Air lifts the shafts of a vacuum robot with 930 N while a ball screw 92 mm in front of them holds the carriage down, and a plate on each side must keep the carriage's head and two shelves from tilting under this moment. Measured from the shaft axis and the lowest shelf's underside, their flat sides stand 58 mm out and have M5 threads 10 mm behind the axis and 15 and 40 mm in front, at heights of 7, 144 and 282; a window in the head, which must stay open, starts at 292.5. Motor leads of Ø6.2 cross this plane 24 mm behind the axis, and a 5 mm key must reach the shaft clamps' screws through the plate, level with the axis at heights of 28.5 and 165.5; the need is 600 a year, for air at up to 40 °C.

What counts here is stiffness in the plate's own plane, so a flat piece does the work: 6061-T6, 10 mm thick, 64 wide and 289 high, laser-cut and drilled.

The moment is 930 x 0.092 = 85 N m. If the two cheeks took all of it, each would see 43 N m, and at the weakest section, across a row of screw holes, 43,000/4,670 = 9 MPa.

Nine M5 screws, three to each carrier, tie head and shelves together. The rows of three are 50 mm long, so that they hold against turning and not only against sliding.

The rear edge ends 17 mm behind the axis, which leaves over 3 mm to the motor leads. The top ends 3.5 mm below the head's window. Two Ø14 holes let the key in, also at a slant, so the clamps can be tightened with the cheek in place. All holes are plain and go straight through, so one piece fits either side.

CAD program (FreeCAD, mm):

```python
"""Carriage cheek. Two of them close plate, head and shelves into a box, against the air's load, which would tilt the arms.

X points to the rear, from a line 15 mm in front of the shaft axis; Y points up, from the lowest shelf's underside.
"""

import FreeCAD as App
import Part
from FreeCAD import Vector

CLEAR = {2.5: 2.9, 3: 3.4, 4: 4.5, 5: 5.5, 6: 6.6, 8: 9}
TOP_Z = 719
TOP_T = 12
DECK_Z = TOP_Z + TOP_T
SEAT_FLOOR = 6
ADAPTER_T = 13
ADAPTER_Z = DECK_Z + SEAT_FLOOR
FLANGE_Z = ADAPTER_Z + ADAPTER_T
DISC_SEAT = 7
BELLOWS_L = 70
WELD_NECK = 4
BELLOWS_Z = FLANGE_Z + DISC_SEAT - WELD_NECK - BELLOWS_L
COLLAR_T = 12
BELLOWS_FOOT_T = 9
COLLAR_TOP = BELLOWS_Z - WELD_NECK - BELLOWS_FOOT_T
HEAD_H = 58
HEAD_TOP = COLLAR_TOP - COLLAR_T
HEAD_Z = HEAD_TOP - HEAD_H
SHELF_T = 14
CHEEK_W, CHEEK_T, CHEEK_Y, CHEEK_CORNER, CHEEK_HOLES = 64, 10, -15, 4, (-25, 0, 25)
KEY_HOLE = 14  # in the cheeks, for the key of the clamp hubs' screws
NOSE = 12  # an actuator's output face above its mounting face
OUTPUT_Z = (HEAD_Z + NOSE, 474, 337)  # triples are outer, middle and inner shaft
HUB_SCREW_Z = 16.5

SHELF_Z = [z - NOSE for z in OUTPUT_Z[1:]]
CHEEK_BOLTS = [(y, z + SHELF_T / 2 - SHELF_Z[1]) for z in (HEAD_Z, *SHELF_Z) for y in CHEEK_HOLES]

part = Part.makeBox(CHEEK_W, HEAD_Z + SHELF_T - SHELF_Z[1], CHEEK_T, Vector(-CHEEK_W / 2, 0, 0))
corners = [e for e in part.Edges if abs(e.BoundBox.ZLength - CHEEK_T) < 0.01]
part = part.makeFillet(CHEEK_CORNER, corners)

holes = [
    Part.makeCylinder(KEY_HOLE / 2, CHEEK_T, Vector(-CHEEK_Y, z + HUB_SCREW_Z - SHELF_Z[1], 0))
    for z in OUTPUT_Z[1:]
]
holes += [Part.makeCylinder(CLEAR[5] / 2, CHEEK_T, Vector(x, y, 0)) for x, y in CHEEK_BOLTS]

result = part.cut(holes)
Part.show(result)
```
